Please design the container of a lockable 3U rack drawer, for 12 kg of tools and small parts. We build 1,000 a year.

Datum: rack centreline, rail front face, mid-height of the 3U space; y runs inward.

- Ball slides bear on its sides at x = ±207, each held by two M4 screws at y = 40 and 360, z = −18.3.
- A separate front plate, with its back at y = −11, is joined to it permanently. A bow handle is screwed through both, with M4 screws at x = ±48, z = −47.
- A lock sits in the front plate at x = 0, z = 42.3. Its nut, 25.4 mm across corners, lies behind the plate and must stay reachable.
- The housing's back wall is at y = 448. The space ends at z = −66.3, and other equipment may lie directly below.

The slides set the width at 414 mm. The lock sets the height: its nut reaches down to z = 29.6, so the rim stops at 25.7 and the nut can be reached over it. The floor is at z = −62.3, 4 mm above the bottom of the space. That makes the walls 88 mm high.

A single blank of 1.5 mm S235 forms floor and four walls. It is laser-cut and folded, with the flanges stopping short of each other at the corners, so no corner needs welding. At the bends the side walls are 422 mm long and the end walls 406 mm. At those lengths all the way up, they would leave a slot 3.5 mm wide in each corner, and small parts could fall through onto the equipment underneath. From 1 mm above the bends, the side walls are therefore 426 mm long and the end walls 410 mm, which narrows the slots to 0.7 mm. The bends still need a notch in the floor at each corner. A 3 mm rubber mat of 410 × 426 mm, laid in after coating, covers the notches; its top lies 0.5 mm above the lower edge of the longer walls, and 83.5 mm of wall stands above it.

The tray is 430 mm deep and ends 29 mm before the housing's back wall. Its front wall lies flat against the front plate for spot welding, and the pair is powder-coated afterwards. The 4.5 mm holes for the handle go through this wall too, so the handle pulls on both sheets. The slide screws sit at half the wall height.

The part in FreeCAD (millimetres):

```python
"""Drawer tray."""

import FreeCAD as App
import Part
from FreeCAD import Vector

THICK = 2
MEDIUM = 1.5
RELIEF = 1  # a flange stops this far short of the next bend
CORNER = 0.5  # above the bends, a wall stops this far short of the next wall's inner face
CLEAR = {4: 4.5, 5: 5.5, 6: 6.6, 10: 11}
U = 44.45
PANEL_GAP = 0.8
LOCK_L = 13.5
CAM_Y = THICK + 0.5
SLIDE_T = 13
SLIDE_OUTSIDE = 222
DRAWER_SCREWS = (40, 360)
TRAY_D = 430
TRAY_H = 88
TRAY_LIFT = 4
PULL_HOLES = 96
PULL_Z = -47
FRONT_Y, TRAY_X = CAM_Y - THICK - LOCK_L, SLIDE_OUTSIDE - THICK - SLIDE_T


def panel_h(units):
    return units * U - PANEL_GAP


def between(length, t):
    """Length of a flange between two bends."""
    return length - 2 * (2 * t + RELIEF)


TRAY_FLOOR = TRAY_LIFT - panel_h(3) / 2
SLIDE_Z = TRAY_FLOOR + TRAY_H / 2

front = FRONT_Y + THICK


def rounded_block(width, length, z, radius):
    """A block that stands on z, with its two lower edges along Y rounded."""
    block = Part.makeBox(width, length, TRAY_H, Vector(-width / 2, -length / 2, z))
    bends = [
        e
        for e in block.Edges
        if abs(e.CenterOfMass.y) < 1e-6 and abs(e.CenterOfMass.z - z) < 1e-6
    ]
    return block.makeFillet(radius, bends)


def channel(width, length, t):
    """A U of bent sheet, open at the top, with half of its length to each side of the XZ plane.

    Above the bends, its walls reach on into the corners.
    """
    outside = rounded_block(width, length, 0, 2 * t)
    inside = rounded_block(width - 2 * t, length, t, t)
    rise = 2 * t + RELIEF  # the longer walls start this far up
    reach = length / 2 + t + RELIEF - CORNER
    walls = [
        Part.makeBox(t, 2 * reach, TRAY_H - rise, Vector(x, -reach, rise))
        for x in (-width / 2, width / 2 - t)
    ]
    return outside.cut(inside).multiFuse(walls).removeSplitter()


# A rubber mat covers the notches that these leave in the corners of the floor
sides = channel(2 * TRAY_X, between(TRAY_D, MEDIUM), MEDIUM)
ends = channel(TRAY_D, between(2 * TRAY_X, MEDIUM), MEDIUM)
ends = ends.rotated(Vector(0, 0, 0), Vector(0, 0, 1), 90)
tray = sides.fuse(ends).translated(Vector(0, front + TRAY_D / 2, TRAY_FLOOR))

slide_holes = [
    Part.makeCylinder(CLEAR[4] / 2, 2 * TRAY_X, Vector(-TRAY_X, y, SLIDE_Z), Vector(1, 0, 0))
    for y in DRAWER_SCREWS
]
pull_holes = [
    Part.makeCylinder(
        CLEAR[4] / 2, 2 * MEDIUM, Vector(x, front - MEDIUM, PULL_Z), Vector(0, 1, 0)
    )
    for x in (-PULL_HOLES / 2, PULL_HOLES / 2)
]

result = tray.cut(slide_holes + pull_holes).removeSplitter()
Part.show(result)
```
